The strength yarn of a fibre cord has to be anchored to a plug's plastic rear body, which is moulded round the first 4.2 mm of this piece and is about 4.4 mm square there. Behind that, a metal sleeve with a 3.2 mm bore is slipped on from 4.2 to 10.7, with 0.15 mm all round for the yarn, and crimped down. A tube 1.5 mm in diameter runs through the middle to 8.4 from the front end, slides back a further 1 mm in use and must stay covered. The anchor carries 44 N along its axis and must not turn in the plastic; one million are needed a year.

I turn this from round brass C360 bar in one holding. It cuts cleanly and stands up to both the moulding pressure and the crimp.

The sleeve's bore less the yarn gives 2.9 mm outside. A 1.7 mm bore leaves the sliding tube 0.1 mm a side. At 9.7 mm long, the post still covers the tube by 0.3 mm at full travel.

Two grooves, each 1 mm wide and 2.5 mm across, take the pull. The first, 2.6 mm from the front, fills with plastic. Its flank offers π/4 × (2.9² − 2.5²) = 1.70 mm², so 44 N presses with 26 MPa. The second, at 7 mm, receives the crimp. The brass left under a groove is 2.64 mm², at 17 MPa.

Two full-diameter bands are for knurling: from the front end to 2.6 mm against turning, and from 5 to 7 mm to bite the yarn. Between the first groove and 5 mm the post stays smooth, so that the mould can close on it at 4.2 mm without plastic leaking along the teeth. The cord end is chamfered 0.15 mm inside and out.

CAD program (OpenSCAD, mm):

```openscad
// Crimp post.

$fn = 96;

POST_LEN = 9.7;
POST_D = 2.9;
POST_BORE = 1.7;
POST_CHAMFER = 0.15;
GROOVE_D = 2.5;
GROOVE_W = 1;
KEY_GROOVE = 2.6;
CRIMP_GROOVE = 7;

// Half section of the post: radius along x, length along y
module post_profile() {
    difference() {
        polygon([
            [POST_BORE / 2, 0],
            [POST_D / 2, 0],
            [POST_D / 2, POST_LEN - POST_CHAMFER],
            [POST_D / 2 - POST_CHAMFER, POST_LEN],
            [POST_BORE / 2 + POST_CHAMFER, POST_LEN],
            [POST_BORE / 2, POST_LEN - POST_CHAMFER]
        ]);
        for (x = [KEY_GROOVE, CRIMP_GROOVE])
            translate([GROOVE_D / 2, x])
                square([POST_D / 2, GROOVE_W]);
    }
}

// Its two knurled bands are smooth here
module post() {
    rotate([0, 90, 0])
        rotate_extrude()
            post_profile();
}

post();
```
